- The load's eye on top of a jack's ram.
- Datum: the ram tube's upper end face, on its axis.
- Tube: 63 mm outside, internal thread M54 x 1.5, 24 mm deep. A shim ring, nominally 1 mm thick with a 54.8 mm bore, lies on the datum. It sets the eye's angle and must stay central.
- From below, a turning screw tip with a 38 mm lock nut rises inside the tube. At worst the nut reaches 14 mm below the datum and the tip 12 mm below.
- Load's fork: 25 mm pin, 26 mm gap, cheeks of 30 mm radius.
- Load: 25 kN push and pull through the pin.
- Dusty hall, no paint on the eye.
- Quantity: 300 a year.

A 26 mm fork gap leaves room for a single tongue, 25 mm thick. I turn the body from C45 to the ram's 63 mm and mill the tongue from it. Nickel plating protects it.

The eye is 25 H7, 58 mm above the shoulder. The tongue's faces run down to 14 mm, ending in a 10 mm root radius, so 34 mm of flat lies below the eye for cheeks of 30 mm. Chamfers of 3.5 mm lead the pin in and leave 18 mm of bearing length: 25,000 / (25 x 18) = 56 MPa.

The threaded stub is 24 mm long. A 42 mm hollow, 15 mm deep, lets the lock nut and screw tip rise into it, with about 4 mm left over the tip at worst. Between the shoulder and the thread relief a 1 mm land keeps the shim central.

CAD program (FreeCAD, mm):

```python
"""Clevis. z = 0 is its shoulder, which the shim holds nominally 1 mm above the datum, the ram tube's end face."""

import FreeCAD as App
import Part
from FreeCAD import Vector

RUN = 0.08
BREAK = 0.5
LEAD_IN = 1
RELIEF_W = 4
RELIEF_UNDER = 2.4
SHIM_T = 1
NUT_ROOM_D = 42
ROD_D = 63
CLEVIS_H, CLEVIS_CORNER, TONGUE_T, TONGUE_Z, TONGUE_R = 91, 14, 25, 14, 10
EYE_D, EYE_Z, EYE_CHAMFER = 25, 58, 3.5  # H7 for the load's pin
CLEVIS_THREAD, CLEVIS_THREAD_L, TIP_ROOM = 54, 24, 15  # hollow for the screw's tip

rod_r = (ROD_D - RUN) / 2
thread_r = CLEVIS_THREAD / 2
relief_r = (CLEVIS_THREAD - RELIEF_UNDER) / 2

# half section as (radius, z)
section = [
    (0, TIP_ROOM - CLEVIS_THREAD_L),
    (NUT_ROOM_D / 2, TIP_ROOM - CLEVIS_THREAD_L),
    (NUT_ROOM_D / 2, -CLEVIS_THREAD_L),
    (thread_r - LEAD_IN, -CLEVIS_THREAD_L),
    (thread_r, LEAD_IN - CLEVIS_THREAD_L),
    (thread_r, -RELIEF_W),
    (relief_r, -RELIEF_W),
    (relief_r, -SHIM_T),
    (thread_r, -SHIM_T),  # leaves a land that centres the shim
    (thread_r, 0),
    (rod_r - BREAK, 0),
    (rod_r, BREAK),
    (rod_r, CLEVIS_H - CLEVIS_CORNER),
    (rod_r - CLEVIS_CORNER, CLEVIS_H),
    (0, CLEVIS_H),
]
points = [Vector(0, r, z) for r, z in section]
profile = Part.Face(Part.makePolygon(points + points[:1]))
clevis = profile.revolve(Vector(0, 0, 0), Vector(0, 0, 1), 360)

# room on both sides of the tongue
side = Part.makeBox(2 * ROD_D, ROD_D, CLEVIS_H, Vector(-ROD_D, TONGUE_T / 2, TONGUE_Z))
side = side.makeFillet(TONGUE_R, [e for e in side.Edges if abs(e.CenterOfMass.x) < 0.01])
clevis = clevis.cut([side, side.mirror(Vector(0, 0, 0), Vector(0, 1, 0))])

# eye, countersunk from both sides
eye = [Part.makeCylinder(EYE_D / 2, TONGUE_T, Vector(0, -TONGUE_T / 2, EYE_Z), Vector(0, 1, 0))]
for s in (1, -1):
    eye.append(Part.makeCone(EYE_D / 2 + EYE_CHAMFER, EYE_D / 2, EYE_CHAMFER,
                             Vector(0, s * TONGUE_T / 2, EYE_Z), Vector(0, -s, 0)))
clevis = clevis.cut(eye)

result = clevis.removeSplitter()
Part.show(result)
```
